In the panning head of a small indoor robot car, this piece ties a servo's output to a fixed plate, so that the servo's case turns instead of its shaft. From the pan axis and the plate's underside as datum, the plate offers a cross-shaped recess of 18.2 mm span and 4.2 mm arm width with a 7.6 mm round centre, its floor at 2 mm and its rim at 2.5, a 5.5 mm hole through its middle that lets the centre screw's head up to the horn, and four 1.6 mm holes 6.5 mm out for 1.4 x 5 mm tapping screws; the servo's 20-tooth spline, 4.8 mm over the tips and 4.3 at the roots, ends at 4.7 mm, takes a 2 x 6 mm screw from below, and has its boss at 8.3. The joint must carry the 0.18 N·m stall torque both ways without backlash, in 20,000 cars a year.

A joint without backlash needs a tight spline, and tight teeth plus self-tapping screws need a tough plastic. The horn is therefore moulded in PA6, with a pin in the tool forming the teeth.

The spline pocket is 3 mm deep and 0.06 mm under size, with a 0.4 mm lead-in so the teeth find each other. At stall each of the 20 teeth carries about 180 / 2.3 / 20 = 4 N. The hub is 7.4 mm across, which leaves 1.3 mm round the teeth, and it ends 0.6 mm below the servo's boss so that nothing rubs.

Below the pocket, 2.7 mm of floor takes the pull of the centre screw, which still enters the servo by 3.3 mm.

The arms fill the plate's recess with 0.1 mm on each side. They are 3 mm thick, so the tips of the 5 mm screws end level with their tops, in 1.1 mm pilot holes.

The part in build123d (millimetres):

```python
"""Horn."""

import math
from build123d import *

SUB = Mode.SUBTRACT
DRAFT = 1
M2_HOLE = 2.2
BASE_T = 2.5
HORN_SPAN, HORN_ARM_W, HORN_ARM_T, HORN_SINK, HORN_SCREW_R, HORN_HUB_D = 18, 4, 3, 0.5, 6.5, 7.4
HORN_Z = BASE_T - HORN_SINK
SPLINE_D, SPLINE_ROOT_D, SPLINE_TEETH, SPLINE_PRESS, SPLINE_END_Z, HORN_TOP = 4.8, 4.3, 20, 0.06, 4.7, 7.7
LEAD_IN = 0.4


def rod(d, z0, z1, at=((0, 0),), mode=Mode.ADD):
    """Upright cylinders from z0 to z1, in the part being built."""
    with Locations(*[(x, y, (z0 + z1) / 2) for x, y in at]):
        Cylinder(d / 2, abs(z1 - z0), mode=mode)


def polar(r, degrees):
    return r * math.cos(math.radians(degrees)), r * math.sin(math.radians(degrees))


def outline(points, plane=Plane.XY):
    """A face from corners (u, v) or (u, v, radius)."""
    with BuildSketch(plane) as face:
        with BuildLine():
            Polyline(*[p[:2] for p in points], close=True)
        make_face()
        for u, v, r in (p for p in points if len(p) > 2):
            fillet(face.vertices().sort_by_distance((u, v, 0))[0], r)
    return face.sketch


def cross(span, width, plane):
    with BuildSketch(plane) as face:
        SlotOverall(span, width)
        SlotOverall(span, width, rotation=90)
    return face.sketch


def spline(plane, more=0):
    """The 20-tooth spline of a 9 g servo."""
    return outline([polar(((SPLINE_ROOT_D if k % 2 else SPLINE_D) + more) / 2, k * 180 / SPLINE_TEETH) for k in range(2 * SPLINE_TEETH)], plane)


HORN_SCREWS = [polar(HORN_SCREW_R, 90 * k) for k in range(4)]

with BuildPart() as horn:
    extrude(cross(HORN_SPAN, HORN_ARM_W, Plane.XY.offset(HORN_Z)), HORN_ARM_T)
    rod(HORN_HUB_D, HORN_Z, HORN_Z + HORN_ARM_T)
    with BuildSketch(Plane.XY.offset(HORN_Z + HORN_ARM_T)):
        Circle(HORN_HUB_D / 2)
    extrude(amount=HORN_TOP - HORN_Z - HORN_ARM_T, taper=DRAFT)
    extrude(spline(Plane.XY.offset(SPLINE_END_Z), -SPLINE_PRESS), HORN_TOP - SPLINE_END_Z, mode=SUB)
    with Locations((0, 0, HORN_TOP - LEAD_IN)):  # lead-in for the spline
        Cone(SPLINE_D / 2 - LEAD_IN, SPLINE_D / 2 + LEAD_IN, 2 * LEAD_IN, mode=SUB)
    rod(M2_HOLE, HORN_Z, HORN_TOP, mode=SUB)
    rod(1.1, HORN_Z, HORN_TOP, HORN_SCREWS, SUB)

result = horn.part
```
